- The pivot on which a floor scrubber's squeegee swings 30 degrees to each side, dragged by the floor.
- It turns on a fixed upright shoulder bolt of 16 mm. Between the boss above and the bolt's head below, 40 mm of shoulder are free.
- Two flanged plastic bushes, 16 × 18 × 12 with a flange 24 × 1, go in from the ends.
- It becomes one piece with the squeegee's yoke, a steel plate 8 mm thick whose top face lies 2 mm below the boss.
- Raised, the squeegee hangs out behind and tips the pivot with about 25 N m.
- Dirty water and grit. 1,000 a year.

The tipping moment decides the length: the further apart the bushes, the lower their load. I use all the shoulder there is. Forty millimetres less two 1 mm flanges and 0.4 mm of play leaves 37.6 mm. The bushes' middles are then about 26.6 mm apart, so each takes 25,000 / 26.6 = 940 N, or 5 MPa on 16 × 11 mm. That suits plain plastic in slow swinging.

The outside is 30 mm. That leaves a 6 mm wall round the 18 mm bore, stiff enough to weld into the yoke, and an end face that backs the whole 24 mm flange. Small chamfers lead the bushes in.

Plain S235 welds to the yoke without trouble, and the two are powder-coated together. It is a short turned tube with one bore. The weld runs round the upper bush's seat and draws it in, and a coat of 0.08 mm would take another 0.16 mm off the bore: the bushes would jam, or pinch the bolt. So the bore is reamed to 18 H7 after welding, and plugged while the powder goes on.

CAD program (FreeCAD, mm):

```python
"""Yoke hub."""

import FreeCAD as App
import Part
from FreeCAD import Vector

YOKE_HUB_D = 30
YOKE_HUB_L = 37.6

r = YOKE_HUB_D / 2
hub = Part.makeCylinder(r, YOKE_HUB_L).cut(Part.makeCylinder(9, YOKE_HUB_L + 2, Vector(0, 0, -1)))
rims = [e for e in hub.Edges if isinstance(e.Curve, Part.Circle)]
hub = hub.makeChamfer(0.5, rims)

result = hub
Part.show(result)
```
